Technicians reach the computer and radio plugs of an outdoor robot through an opening in the flat roof of its front housing, and this part closes it. The opening is 47 × 62 mm with 8 mm corners. Centred on it are four M3 threads at 55 × 70 mm, which go right through the 5 mm roof, and a flat gasket of 65 × 80 mm outside that is 0.8 mm thick when squeezed. Rain, dust and an occasional leaning hand come from above, and the cover is removed with a hex key. The yearly need is 30.

The cover has to stay flat between four screws, or the gasket leaks midway. I mill it from 6061 plate, 65 × 80 × 8 mm, to the gasket's outline. A pocket of 47 × 62 mm, 5 mm deep, takes out about 39 g and leaves a stiff 9 mm rim right over the gasket, with a 3 mm roof.

The M3 cap heads sink 3 mm, flush with the top, so nothing catches on them. That leaves 5 mm under each head, and a 10 mm screw reaches 4.2 mm into the housing. Rain can get past the heads, and the threads are open to the inside, so each screw has a patch of thread lock that also seals its thread. A screw whose patch has worn off is replaced.

The top edge has a 1 mm chamfer, and tumbling breaks the other edges for bare hands. Four ring grooves, 3.5 mm wide and 1 mm deep, mark the top. They are blind and leave 2 mm of roof, so the cover stays tight.

The model, in FreeCAD:

```python
"""Service cover."""

import FreeCAD as App
import Part
from FreeCAD import Vector

CLEAR = {2.5: 2.9, 3: 3.4, 4: 4.5, 5: 5.5, 6: 6.6}
CAP_HEAD = {2.5: 4.5, 3: 5.5, 4: 7, 5: 8.5, 6: 10}  # ISO 4762
HATCH = (65, 80, 8)
HATCH_RIM = 9
HATCH_RINGS, HATCH_GROOVE = (58, 47, 36, 25), (3.5, 1)  # round ribs on the cover: its grooves' outsides, width and depth
HATCH_SCREWS = [(a * (HATCH[0] / 2 - 5), b * (HATCH[1] / 2 - 5)) for a in (-1, 1) for b in (-1, 1)]


def rounded_box(length, width, height, radius):
    box = Part.makeBox(length, width, height, Vector(-length / 2, -width / 2, 0))
    return box.makeFillet(radius, [e for e in box.Edges if e.BoundBox.ZLength > height / 2])


def drilled(places, z, d, depth):
    return [Part.makeCylinder(d / 2, depth, Vector(x, y, z - depth)) for x, y in places]


def counterbored(places, z, m, depth, sunk):
    return drilled(places, z, CLEAR[m], depth) + drilled(places, z, CAP_HEAD[m] + 0.5, sunk)


def make_service_cover():
    cover = rounded_box(*HATCH, 4)
    cover = cover.makeChamfer(1, [e for e in cover.Edges if e.CenterOfMass.z > HATCH[2] - 0.01])
    cover = cover.cut(rounded_box(HATCH[0] - 2 * HATCH_RIM, HATCH[1] - 2 * HATCH_RIM, HATCH[2] - 3, 8))
    width, depth = HATCH_GROOVE
    base = Vector(0, 0, HATCH[2] - depth)
    for d in HATCH_RINGS:
        groove = Part.makeCylinder(d / 2, depth, base).cut(Part.makeCylinder(d / 2 - width, depth, base))
        cover = cover.cut(groove)
    for hole in counterbored(HATCH_SCREWS, HATCH[2], 3, HATCH[2], 3):
        cover = cover.cut(hole)
    return cover.removeSplitter()


result = make_service_cover()
Part.show(result)
```
